When a robot's waist overruns half a turn, a stud under the turret must hit a steel lever in the base. Design that stud; 200 a year.

Datum is the turret's boss face, looking down, on the stud's own axis. There is an M20 thread on the axis, and the cast-iron boss may be bored round it up to 80 mm wide and 12 deep. The lever leans over, so it meets the stud at its lowest edge. In a crash the lever bends, its top sinks to 47 mm below the face, and it must still be caught. From 34 mm down, a post stands 29 mm outward of the axis; a plate on its top, from 26 mm down, stands 31 mm outward. From 4 mm down, a gearbox that turns with the turret stands 39 mm inward.

The side load is 28 kN at the drive's peak and up to 145 kN in a crash. The screw is of class 12.9.

The load comes in at the tip, so the stud is a short cantilever. It stands 59 mm below the boss face, 12 more than the bent lever needs. The shank is 52 mm across and passes the post with 3 mm.

Tilting decides the foot. 145 kN at 57 mm below the bore's mouth, where the foot's side bears, is 8.3 kN m. An M20 screw at its proof load of 237 kN holds 8.8 over a foot of 76 mm; a foot as narrow as the shank would hold only 5.9. The foot sits 10 mm deep in the boss, which takes the side load off the screw. A cone leads from foot to shank. It starts 4 mm below the boss face, where the foot passes the gearbox with 1 mm.

The screw's head is sunk in a 32 mm counterbore. The weakest ring, where it ends, sees about 360 MPa in a crash. That calls for 42CrMo4. The stud is round throughout, so it is turned, then blackened.

The part in build123d (millimetres):

```python
"""Striker. Z points down from the foot's end, which lies 10 mm inside the boss: its face is at Z = 10."""

from build123d import *

SLIP = 0.04
TAP_DRILL = {3: 2.5, 4: 3.3, 5: 4.2, 6: 5, 8: 6.8, 10: 8.5, 12: 10.2, 16: 14, 20: 17.5}
REAM_DRILL = {10: 9.9, 20: 19.5, 25: 24.5}


def cut_solid(cut):
    r, depth = cut.d / 2, cut.depth
    mouth = max(cut.sink / 2, r)
    points = [(0, 0), (mouth, 0), *([(r, r - mouth)] if cut.sink else []), (r, -depth)]
    if cut.kind in ("tap", "ream") and not cut.through:
        step = depth if cut.kind == "tap" else drill_depth(cut) - 0.02
        points[-1], r = (r, -step), (TAP_DRILL if cut.kind == "tap" else REAM_DRILL)[cut.d] / 2
        points += [(r, -step), (r, -drill_depth(cut))]
        depth = drill_depth(cut) + 0.6 * r
    elif cut.kind == "drill" and not cut.through:
        points[-1], depth = (r, -drill_depth(cut)), drill_depth(cut) + 0.6 * r
    section = Face(Wire.make_polygon([(x, 0, z) for x, z in points + [(0, -depth)]]))
    return Solid.revolve(section, 360, Axis.Z).moved(cut.at)


def drill_depth(cut):
    """A blind hole is drilled deeper than it is tapped or reamed."""
    return cut.depth + (2 * cut.pitch if cut.kind == "tap" else 2 if cut.through else 0.6)


def machine(cuts):
    """Takes the holes and seats out of the piece that is being built."""
    add([cut_solid(cut) for cut in cuts], mode=Mode.SUBTRACT)


def chamfered(profile):
    """Corners (r, z) or (r, z, chamfer) as plain points."""
    points = []
    for before, corner, after in zip(profile[-1:] + profile, profile, profile[1:] + profile[:1]):
        here = Vector(*corner[:2])
        steps = [(Vector(*p[:2]) - here).normalized() * corner[2] for p in (before, after)] if len(corner) > 2 else [Vector()]
        points += [((here + step).X, (here + step).Y) for step in steps]
    return points


def half_section(profile):
    with BuildSketch(Plane.XZ) as sketch:
        Polygon(*chamfered(profile), align=None)
    return sketch.sketch


STRIKER_D = 52
STRIKER_H = 69
STRIKER_SEAT = 36
STRIKER_FOOT = (76, 10)
STRIKER_PROFILE = [(11, 0, 0.5), ((STRIKER_FOOT[0] - SLIP) / 2, 0, 1), ((STRIKER_FOOT[0] - SLIP) / 2, STRIKER_FOOT[1] + 4), (STRIKER_D / 2, 38),
                   (STRIKER_D / 2, STRIKER_H, 2), (16, STRIKER_H, 0.5), (16, STRIKER_SEAT), (11, STRIKER_SEAT)]
profile = STRIKER_PROFILE
cuts = ()

with BuildPart() as piece:
    revolve(half_section(profile), Axis.Z)
    if cuts:
        machine(cuts)

result = piece.part
```
